- Stands still on top of a spindle while a tilted gear is carried round it; this turns a yarn bobbin once in 7.3 orbits. It also keeps the revolving carrier from lifting.
- Datum: the spindle's top face.
- Spindle: hexagon 4.2 mm across flats, reaching 4.3 mm down; M2.5 thread 5.5 mm deep; M2.5 × 12 screw with a 5 mm head.
- Mating gear: acetal, 73 teeth, module 0.8, 20°, profile shift −0.4. Its axis is tilted 35° and crosses the spindle's 57.8 mm above the datum. Its teeth lie 50.7 to 56.6 mm from that crossing.
- Carrier: recess 11.4 mm wide with its floor 4.5 mm below the datum, and a 5.15 mm hole round the spindle. It pulls up with 41 N and needs some end play.
- Torque if the gear seizes: 0.5 N m.
- Greased, indoors; 100,000 a year.

A ratio of 7.3 against 73 teeth fixes the count at 10. So few teeth would be undercut, so they are shifted outward by 0.4 of the module.

The teeth are 7.5 mm long and overlap the gear's at both ends. The hub below them is 11 mm across and 4 mm high. It covers the carrier's 5.15 mm hole and leaves 0.5 mm of lift. A hexagonal pocket in the hub keys it to the spindle, and its floor seats on the spindle's end.

The screw's hole is 2.7 mm at the top, which leaves about 1.5 mm under the tooth roots at their thin end. The 12 mm screw then has 4.5 mm of thread in the spindle. The teeth narrow upward and the pocket opens downward, so a plain two-part die serves.

The pinion is die-cast zinc. A seized gear at 0.5 N m puts an estimated 82 MPa on the teeth, which would overload PA6, with its 60 allowed. The zinc yields at about 200 MPa and also runs well against acetal.

CAD program (CadQuery, mm):

```python
"""Fixed pinion, die-cast zinc. The origin is where its axis meets the tilted gear's, 57.8 mm above the spindle's top face."""

from math import acos, atan, atan2, cos, pi, radians, sin, tan
import cadquery as cq

DRAFT = 0.6
PLAY = 0.2
SLIP = 0.1
TILT = 35
PRESSURE_ANGLE, BACKLASH = 20, 0.25
SPIN_MODULE, FIXED_TEETH, HEAD_TEETH, SPIN_SHIFT = 0.8, 10, 73, 0.4
TIP_AF = 4.2
FIXED_Z = 1.7
FIXED_HUB_D = 11
FIXED_HUB_H = 4
FIXED_H = 11.5
PINION_SCREW = (2.5, 12, 5, 2.1)
APEX_H = 63.5  # height of the origin, counted from the same level as FIXED_Z, the height of the pinion's foot


def level(z):
    return cq.Workplane("XY", origin=(0, 0, z))


def turned(*profile):
    """A solid of revolution about z, through (r, z)."""
    return cq.Workplane("XZ").polyline(profile).close().revolve(360, (0, 0, 0), (0, 1, 0))


def post(d, z0, z1, taper=0):
    """A round post from z0 to z1, d across at z0; it narrows by taper degrees."""
    return turned((0, z0), (d / 2, z0), (d / 2 - abs(z1 - z0) * tan(radians(taper)), z1), (0, z1))


def bevel_teeth(teeth, mate, module, shaft_angle, shift, toe, heel):
    """Straight bevel teeth with their apex at the origin, from z = toe to heel; one tooth lies on +x."""
    alpha, sigma = radians(PRESSURE_ANGLE), radians(shaft_angle)
    cone = atan2(sin(sigma), mate / teeth + cos(sigma))
    length, pitch_r = module * teeth / 2 / sin(cone), module * teeth / 2 / cos(cone)
    thickness = module * (pi / 2 + 2 * shift * tan(alpha)) - (BACKLASH if teeth > mate else 0)
    root, tip = module * (shift - 1.3), module * (shift + 1)
    middle = (root + 2 * tip) / 3

    def flank(height, side, tooth, z):
        roll = acos(min(1, pitch_r * cos(alpha) / (pitch_r + height)))
        half = (thickness / 2 / pitch_r + tan(alpha) - alpha - tan(roll) + roll) / cos(cone)
        r, a = abs(z) * tan(cone + atan(height / length)), 2 * pi * tooth / teeth + side * half
        return r * cos(a), r * sin(a)

    def outline(z):
        wire = level(z).moveTo(*flank(root, -1, 0, z))
        for k in range(teeth):
            wire = (
                wire.threePointArc(flank(middle, -1, k, z), flank(tip, -1, k, z))
                .lineTo(*flank(tip, 1, k, z))
                .threePointArc(flank(middle, 1, k, z), flank(root, 1, k, z))
                .lineTo(*flank(root, -1, k + 1, z))
            )
        return wire.close().val()

    return cq.Workplane(obj=cq.Solid.makeLoft([outline(toe), outline(heel)], True))


foot = FIXED_Z - APEX_H
corner_r = (TIP_AF + SLIP) / 2 / cos(pi / 6)
hexagon = [(corner_r * cos(k * pi / 3), corner_r * sin(k * pi / 3)) for k in range(6)]
socket = level(foot).polyline(hexagon).close().extrude(FIXED_HUB_H)

result = (
    bevel_teeth(FIXED_TEETH, HEAD_TEETH, SPIN_MODULE, TILT, SPIN_SHIFT, foot + FIXED_H, foot + FIXED_HUB_H)
    .union(post(FIXED_HUB_D, foot, foot + FIXED_HUB_H, 2))
    .cut(socket)
    .cut(post(PINION_SCREW[0] + PLAY, foot + FIXED_H, foot, -DRAFT))
)
```
